- In a spring-applied brake, three of these hold a fixed plate at a set distance from the magnet, guide the moving armature and stop it from turning. 60,000 a year.
- Datum: the magnet's pole face.
- Between pole face and plate lie an air gap of 0.15 ±0.05 mm, the armature of 3.8 ±0.01 mm and a friction disc of 4 ±0.02 mm.
- Magnet: at each place a sharp-edged seat 4.9 mm across and 2 mm deep, with an M3 thread below it.
- An M3 screw comes through the plate from the far side.
- Armature: slides 0.15 mm along the spacer in a notch 6.65 mm wide.
- Side load: 62 N from the armature and 62 N from the plate, since the disc rubs on both; 124 N, if one spacer takes it all. It reverses.
- Dry, about 100 °C, some friction dust.

This length sets the brake's air gap, so accuracy goes there and everything else stays simple. It is turned from free-cutting steel bar, and the length from the shoulder is ground.

- **Length 7.95 mm:** 0.15 + 3.8 + 4. Held to 0.02 mm, it joins 0.01 mm from the armature and 0.02 mm from the disc, which makes exactly the ±0.05 mm allowed. No shims are needed.
- **Outside 6.5 mm:** 0.15 mm of play in the notch lets the armature slide, and keeps the jolt on reversal small.
- **Pilot 4.85 x 1.5 mm:** it stands in the magnet's seat and stays 0.5 mm off the floor. It takes the side load: 124 N over the 8.2 mm² left at the groove is 15 MPa, and the screw only clamps.
- **Groove 0.5 mm wide, 4.55 mm across at its floor:** it lies right against the shoulder, so that the shoulder bears on the pole face. Turning leaves a radius in a plain corner, and the pilot clears the seat's edge by only 0.025 mm all round. A radius of 0.2 mm would hold the shoulder 0.1 mm off the pole face and widen the air gap to 0.25 mm. At the groove's floor, a radius of up to 0.15 mm stays clear of the edge, even with the pilot against the seat's side.
- **Bore 3.2 mm:** clears the M3 screw.

The model, in CadQuery:

```python
"""Brake spacer. z = 0 is its end on the plate; the magnet's pole face lies at z = SPACER_L, against the shoulder."""

import cadquery as cq

DISC_T = 4
ARMATURE_T = 3.8
BRAKE_GAP = 0.15
YOKE_AT = 108.5
ARMATURE_AT = YOKE_AT - BRAKE_GAP - ARMATURE_T
DISC_AT = ARMATURE_AT - DISC_T
SPACER_D = 6.5
SPACER_BORE = 3.2
SPACER_L = YOKE_AT - DISC_AT
SPACER_SEAT_D = 4.9
SPACER_PILOT_PLAY = 0.05
SPACER_PILOT_L = 1.5
SPACER_EDGE = 0.2
SPACER_GROOVE_D, SPACER_GROOVE_W = 4.55, 0.5  # keeps the corner's radius clear of the seat's edge


def half_section(*corners):
    """A section to revolve about z, from (diameter, z) corners."""
    return cq.Workplane("XZ").polyline([(d / 2, z) for d, z in corners]).close()


def spacer_corners():
    """(diameter, z) of the outside from the end of the pilot, which stands in the yoke, to the plate's end."""
    pilot, end, c = SPACER_SEAT_D - SPACER_PILOT_PLAY, SPACER_L + SPACER_PILOT_L, SPACER_EDGE
    return [(pilot - 2 * c, end), (pilot, end - c), (pilot, SPACER_L + SPACER_GROOVE_W), (SPACER_GROOVE_D, SPACER_L + SPACER_GROOVE_W),
            (SPACER_GROOVE_D, SPACER_L), (SPACER_D, SPACER_L), (SPACER_D, 0)]


result = half_section(
    *spacer_corners(), (SPACER_BORE, 0), (SPACER_BORE, SPACER_L + SPACER_PILOT_L)
).revolve(360, (0, 0, 0), (0, 1, 0))
```
